The disc between a toothed ring and the turning head that it drives, on a glass lifter. Datum: the turning axis and the head's seat plane.

- The toothed ring has a bore of 386 mm and is 25.4 mm thick. Its front is flush with the seat plane. It is of 42CrMo4, tempered to 30 HRC.
- One pinion drives the ring, at a pitch radius of 207 mm, on 20 degree teeth.
- The head has eight seats in pairs, at a radius of 174 mm along arms at 55.4, 124.6, 235.4 and 304.6 degrees, 9 mm to each side of the arm's line.
- From each seat a hardened bush of 8 mm stands out 5 mm. An M6 cap screw with a 10 mm head comes from behind.
- A round plate on the head, 299 mm in diameter, stands about 2 mm behind the seat plane.
- 850 N m passes through, with peaks of 1,300 N m.
- The ring's teeth must run true to the seats.
- 60 a year.

The head's round plate stands in the way, so this can't be a full disc. It is a flat ring, 385.8 mm outside and 300 inside: 0.1 mm a side in the toothed ring's bore, and 0.5 a side round the plate. It is welded in with ring and disc heated together to about 250 °C and then cooled slowly, because 42CrMo4 hardens and cracks beside a cold weld. Heated alone, the ring would grow by 1.1 mm in diameter, then shrink onto the disc and warp it.

Eight bushes share the torque. At 174 mm each takes about 930 N at a peak. The pinion also pushes the ring sideways, with 1,300 N m / (207 mm x cos 20°) = 6.7 kN, or 840 N a bush. Where the two add up, a bush takes about 1,770 N, and on 8 x 5 mm of contact that is only 44 MPa. Laser-cut S355 plate of 6.35 mm is ample, and thicker than the 5 mm that the bushes stand out, so the screws clamp on the plate and not on the bushes.

The holes are 8.1 mm, leaving the 10 mm heads a narrow ring to press on. They are drilled in a jig after the disc is welded into the toothed ring, because weld shrinkage would shift them. The teeth are then cut with the part held on these same holes, which makes teeth and seats true to each other.

CAD program (build123d, mm):

```python
"""Gear web. z = 0 is its back; its front, at z = PLATE, lies on the head's seat plane."""

import math
from build123d import *

PLATE = 6.35
PAD_X = 155
PAD_Y = 225
PAD_ANGLE = math.degrees(math.atan2(PAD_Y, PAD_X))
ARM_ANGLES = (PAD_ANGLE, 180 - PAD_ANGLE, 180 + PAD_ANGLE, -PAD_ANGLE)
RIM_BORE = 386
WEB_BORE = 300
RING_SCREW_R, RING_SCREW_PITCH = 174, 18
GEAR_DOWEL_HOLE = 8.1
UP = (Align.CENTER, Align.CENTER, Align.MIN)
RING_SCREWS = [Rot(0, 0, a) * Pos(RING_SCREW_R, side * RING_SCREW_PITCH / 2) for a in ARM_ANGLES for side in (-1, 1)]

with BuildPart() as web:
    Cylinder(RIM_BORE / 2 - 0.1, PLATE, align=UP)
    Hole(WEB_BORE / 2)
    with Locations(*RING_SCREWS):
        Hole(GEAR_DOWEL_HOLE / 2)

result = web.part
```
